Background: an underwater thruster hangs below a deck, in the stream that feeds its own propeller. This part holds it there, together with a separate clamp half on the far side.

What it must meet, from the thruster's axis at the middle of the grip:
- Thruster body 52 in diameter; the grip may be 60 long.
- Deck underside parallel to the axis, 62 away; two M6 screws come through it, 16 to each side along the axis, and reach 23 into the part.
- Clamp half: four 4 mm thread-forming screws, 33.5 off the axis on both sides and 17 fore and aft.
- A 22 mm anode stands on the body at mid-grip, square to the deck's direction.
- Thrust 70 N both ways along the axis, and the motor's torque about it, up to 0.85 N m.
- The propeller's duct has a hub of 59 mm on the same axis; stay in its shadow where possible.
- Sea water; 60 a year.

Everything here that stands in the stream costs thrust, so the part is a thin half sleeve on a streamlined pylon. The sleeve is 58 outside, within the hub's 59, with a 3 mm wall and tapered ends. The pylon is an ellipse of 52 × 14 near the sleeve, edge-on to the flow, and grows to 70 × 28 at the deck to make room for the screws.

Such a shape, with crossing holes, comes straight out of sintered PA12 without a mould, which suits 60 a year. Nylon also keeps the aluminium or steel it touches electrically apart.

The M6 screws pull on barrel nuts 18 inside the foot, not on plastic threads. The four small screws cut their own thread in 10 mm bosses with 3.4 mm holes. The half stops 0.5 short of the axis, so the clamp closes on the body and not on the joint. A 23 mm notch lets the anode through; while it is whole, the anode also keys the thruster against turning and sliding. But it wastes away in sea water, so the clamp's grip must hold alone. The torque is 0.85 / 0.026 = 33 N at the body's surface, square to the thrust of 70 N: 77 N together. At a friction of 0.2 on both halves that takes 77 / (2 × 0.2) = 193 N of clamping, or 48 N from each small screw, which is little for a 4 mm screw in nylon.

The model, in build123d:

```python
"""Bow saddle. Origin on the thruster's axis at the middle of the grip; z runs along the axis, and +x points up to the deck."""

from build123d import *

PLATE = 12  # thickness of the deck, and length of a barrel nut
MIDDLE_Z = 214
BARREL_D, BARREL_IN, EDGE_HOLE = 10, 18, 28  # barrel nuts: size, distance from the edge, depth of the bolt's hole
POD_D = 52
SADDLE_D = 58
SADDLE_L = 56
SADDLE_TAPER = (54.4, 6)
SADDLE_GAP = 0.5
FIN, FIN_BOLTS, ANODE_NOTCH = (78, 14), [(y, z) for y in (-33.5, 33.5) for z in (-17, 17)], 23  # the sleeve's ears: span, thickness
FIN_BOSS, FIN_PILOT = (10, 13.5), 3.4  # the saddle's bosses and their holes, for thread-forming screws of 4
PYLON, PYLON_ROOT, PYLON_FOOT, FOOT_BOLT = (52, 14), 22, (70, 28), 16  # chord and thickness, edge-on to the flow
BOW_THRUSTER = (182, -165, 152)
CLEAR = {2: 2.4, 3: 3.4, 4: 4.5, 5: 5.5, 6: 6.6, 8: 9}
DOWN = (Align.CENTER, Align.CENTER, Align.MAX)


def at(origin, z=(0, 0, 1), x=None):
    """A place by its origin and the way its z axis points."""
    return Plane(origin, x_dir=x, z_dir=z).location


def outline(*corners, plane=Plane.XY):
    """A closed sketch through corners (x, y) or (x, y, radius)."""
    with BuildSketch(plane) as sketch:
        with BuildLine():
            Polyline(*[c[:2] for c in corners], close=True)
        make_face()
        for x, y, radius in (c for c in corners if len(c) == 3):
            fillet(sketch.vertices().sort_by_distance((x, y, 0))[0], radius)
    return sketch.sketch


def section(*corners, edge=0.4):
    """Half section of a turned piece through corners (diameter, z). Square outside corners are broken by edge;
    a third number gives a corner its own chamfer, or a radius if it is negative."""
    points = [Vector(c[0] / 2, c[1]) for c in corners]
    turning = sum(a.cross(b).Z for a, b in zip(points, points[1:] + points[:1]))
    out = []
    for k, (corner, here) in enumerate(zip(corners, points)):
        back, on = points[k - 1] - here, points[(k + 1) % len(points)] - here
        square = abs(back.normalized().dot(on.normalized())) < 0.01 and on.cross(back).Z * turning > 0
        size = corner[2] if len(corner) == 3 else edge * (square and here.X > 0 and min(back.length, on.length) > 2.4 * edge)
        if size > 0:
            out += [tuple(here + way.normalized() * size)[:2] for way in (back, on)]
        else:
            out.append((here.X, here.Y, -size) if size else (here.X, here.Y))
    return outline(*out, plane=Plane.XZ)


def drilled(d, depth):
    Cylinder(d / 2, depth, align=DOWN, mode=Mode.SUBTRACT)


def foot_bolts(reach, lean=0):
    """Places of the two bolts in a saddle's foot, one behind the other in the flow."""
    return [Pos(reach, 0, 0) * Rot(0, 90 + lean, 0) * Pos(s * FOOT_BOLT, 0, 0) for s in (-1, 1)]


BOW_REACH = MIDDLE_Z - BOW_THRUSTER[2]


def sleeve_half(side):
    """Half of the sleeve that grips a pod along z, toward +x or -x. The pod's anode stands in its notch, and so keys the pod."""
    z, (tip, taper) = SADDLE_L / 2, SADDLE_TAPER
    with BuildPart() as half:
        revolve(section((0, -z), (tip, -z), (SADDLE_D, taper - z), (SADDLE_D, z - taper), (tip, z), (0, z), edge=0), Axis.Z)
        with BuildSketch(Plane.XZ):
            SlotOverall(SADDLE_L - 1, FIN[1], rotation=90)
        extrude(amount=FIN[0] / 2, both=True)
        with Locations(at((0, -FIN[0] / 2, 0), (0, -1, 0))):
            drilled(ANODE_NOTCH, FIN[0] / 2)
        with Locations(*[at((0, y, z), (-side, 0, 0)) for y, z in FIN_BOLTS]):
            if side > 0:
                Cylinder(FIN_BOSS[0] / 2, FIN_BOSS[1], align=DOWN)
            drilled(FIN_PILOT if side > 0 else CLEAR[4], FIN_BOSS[1])
        Cylinder(POD_D / 2, SADDLE_L, mode=Mode.SUBTRACT)
        split(bisect_by=Plane((side * SADDLE_GAP, 0, 0), z_dir=(side, 0, 0)))
    return half.part


def barrel_seat(bolt):
    """Place of the barrel nut for a bolt in a saddle's foot."""
    return bolt * at((0, PLATE / 2, -BARREL_IN), (0, 1, 0), (0, 0, 1))


reach = BOW_REACH
lean = 0

bolts, proud = foot_bolts(reach, lean), (PYLON_FOOT[1] - PLATE) / 2
with BuildPart() as mount:
    for x, turn, (chord, thick) in ((PYLON_ROOT, 0, PYLON), (reach, lean, PYLON_FOOT)):
        with BuildSketch(Plane(Pos(x, 0, 0) * Rot(0, 90 + turn, 0))):
            Ellipse(chord / 2, thick / 2)
    loft(ruled=True)
    Cylinder(POD_D / 2 + SADDLE_GAP, 2 * SADDLE_L, mode=Mode.SUBTRACT)
    add(sleeve_half(1))
    with Locations(*bolts):
        drilled(CLEAR[6], EDGE_HOLE)
    with Locations(*[barrel_seat(bolt) * Pos(0, 0, proud) for bolt in bolts]):
        drilled(BARREL_D + 0.2, PLATE + proud)

result = mount.part
```
